- Gives a steel hydraulic barrel a threaded oil port where its own wall, 3.5 mm, is too thin for one.
- Datum: the top line of the barrel, which is 40 mm across outside.
- The barrel has a 5 mm hole there, square to its axis, and the oil must pass straight into it.
- On top goes a hollow bolt M10x1 with a stud 8 mm long, in a port to ISO 9974-1. It clamps a round fitting 18 mm across, whose face seals on this part 16 mm above the datum.
- Joined to the barrel for good, before the bore is honed.
- Pressure up to 85 bar.
- Two a year.

With 85 bar on a joint that is never undone, a weld is the simplest seal. So the boss is turned from S355, which welds to the steel barrel, and its foot is cut to a saddle.

The saddle has a diameter of 40.1 mm, 0.1 mm more than the barrel. The boss therefore sits down all round, and the fillet has an even gap.

The diameter is 18 mm, the same as the fitting on top. That leaves 4 mm of wall round the thread and a flat face for the seal.

The M10x1 thread is 9.5 mm deep for the 8 mm stud. Its drilling, with the point, ends about 14 mm down, so it stays clear of the barrel. From there a 5 mm hole leads on and meets the barrel's own.

CAD program (CadQuery, mm):

```python
"""Middle port boss."""

import math
import cadquery as cq

NOTCH_PLAY = 0.1  # a notch is cut this much wider than the tube that it sits on
EDGE = 0.5  # lead-in chamfer of turned pieces
RAM_OD = 40
VALVE_PORT = 5
PORT_M, PORT_PITCH, PORT_STUD = 10, 1, 8  # ISO 9974-1, flat-faced: thread, pitch, length of the stud.
SADDLE = 5
PORT_BOSS_D, PORT_BOSS_H = 18, 16
DRILL_POINT = 118


def oil_port(top):
    """The solid that is to be cut out for a port, drawn at the thread's major diameter."""
    tap_r, drill_r = PORT_M / 2, (PORT_M - PORT_PITCH) / 2
    tap_end = top - (PORT_STUD + 1.5 * PORT_PITCH)
    drill_end = top - (PORT_STUD + 3 * PORT_PITCH + 0.5)
    tip = drill_r / math.tan(math.radians(DRILL_POINT / 2))
    return (
        cq.Workplane("XZ")
        .polyline([
            (0, top + 1),
            (tap_r, top + 1),
            (tap_r, tap_end),
            (drill_r, tap_end),
            (drill_r, drill_end),
            (0, drill_end - tip),
        ])
        .close()
        .revolve(360, (0, 0, 0), (0, 1, 0))
    )


def make_middle_port_boss():
    """z = 0 lies SADDLE under the barrel's top."""
    top = SADDLE + PORT_BOSS_H
    seat = (
        cq.Workplane("YZ", origin=(0, 0, SADDLE - RAM_OD / 2))
        .circle((RAM_OD + NOTCH_PLAY) / 2)
        .extrude(PORT_BOSS_D, both=True)
    )
    return (
        cq.Workplane("XY")
        .circle(PORT_BOSS_D / 2)
        .extrude(top)
        .faces(">Z")
        .edges()
        .chamfer(EDGE)
        .faces(">Z")
        .workplane()
        .hole(VALVE_PORT)
        .cut(oil_port(top))
        .cut(seat)
    )


result = make_middle_port_boss()
```
